In the welded base of a countertop grill, this member reaches 211.5 mm sideways from a lengthwise frame tube and carries one end of the beam on which a blade column slides. Measured from that joint, the beam's end (150 wide, 50 high) meets its front face, centred 126 mm out, and a 5 mm motor plate meets its rear face. Those two neighbours leave 40 mm between them, and the frame is 60 mm deep.

The beam brings up to 670 N upward while the blade cuts. Two cabinet feet stand on top, 66 and 186 mm out; leaning on the cabinet presses one and pulls the other with 700 N. A post on top, 40 mm along the member and 30 mm across it, is centred 4 mm out, so that 16 mm of it stands on the lengthwise tube; it brings up to 280 N m about the member's long axis. The outer end is free, and a 3 mm plate welded over it closes it. Kitchen damp and fat reach it; 300 are needed a year.

The member is a cantilever that is also twisted, so I want a closed section. An open channel of the same outline would be far softer in torsion. A 40 × 60 × 3 tube in 304 fills the given space and puts a flat wall against each neighbour.

In bending, the beam's 670 N at 126 mm and the feet's 700 N, 120 mm apart, add up to 168 N m at worst; over a section modulus of 8,760 mm³ that is 19 MPa. If the tube took all of the post's 280 N m, the shear would be 280,000 / (2 × 37 × 57 × 3) = 22 MPa. Both are low for 304, and 3 mm is thick enough to weld without burning through.

What sets the wall's thickness is the post. The post's walls land about 5 mm inside the tube's, so the top wall has to bend. By the yield-line formula for a post on a hollow section, with 210 MPa for 304, a 2 mm wall gives way at 210 × 2² × (40 × 1.75 / 0.5 + √(2 × 40 × 30 × 1.75 / 0.25)) = 226,000 N mm, or 226 N m, even with the whole post on this tube; that is 54 short of the 280. The lengthwise tube helps by an amount I haven't worked out. So I make the wall 3 mm, in the same outline. The 24 mm of the post that stand on this tube, with yield lines round their outer end only, then take 210 × 3² × (24 × 1.75 / 0.5 + √(2 × 40 × 30 × 1.75 / 0.25) / 2) = 281,000 N mm, or 281 N m, which is just enough without the lengthwise tube's help.

It is sawn square to 211.5 mm and has no holes, as everything that meets it is welded on.

The model, in CadQuery:

```python
"""Stub tube. x runs from its outer end, at 0, to the joint with the lengthwise tube; y points to the rear and z up."""

import cadquery as cq

SKIN = 1.5
TUBE = (40, 60, 2)
END_PLATE_T = 3
FRAME_X0 = SKIN + END_PLATE_T
LEFT_X = 236
STUB_L = LEFT_X - TUBE[0] / 2 - FRAME_X0


def tube_radius(wall):
    return wall + 1


def box_tube(section, start, end):
    """A length of rectangular tube along x."""
    w, h, wall = section
    r = tube_radius(wall)
    plane = cq.Workplane("YZ", origin=(start, 0, 0))
    outer = plane.rect(w, h).extrude(end - start).edges("|X").fillet(r)
    bore = plane.rect(w - 2 * wall, h - 2 * wall).extrude(end - start).edges("|X").fillet(r - wall)
    return outer.cut(bore)


section = (*TUBE[:2], 3)  # the frame tube's outline; the post on top would bend a 2 mm wall
length = STUB_L

result = box_tube(section, 0, length)
```
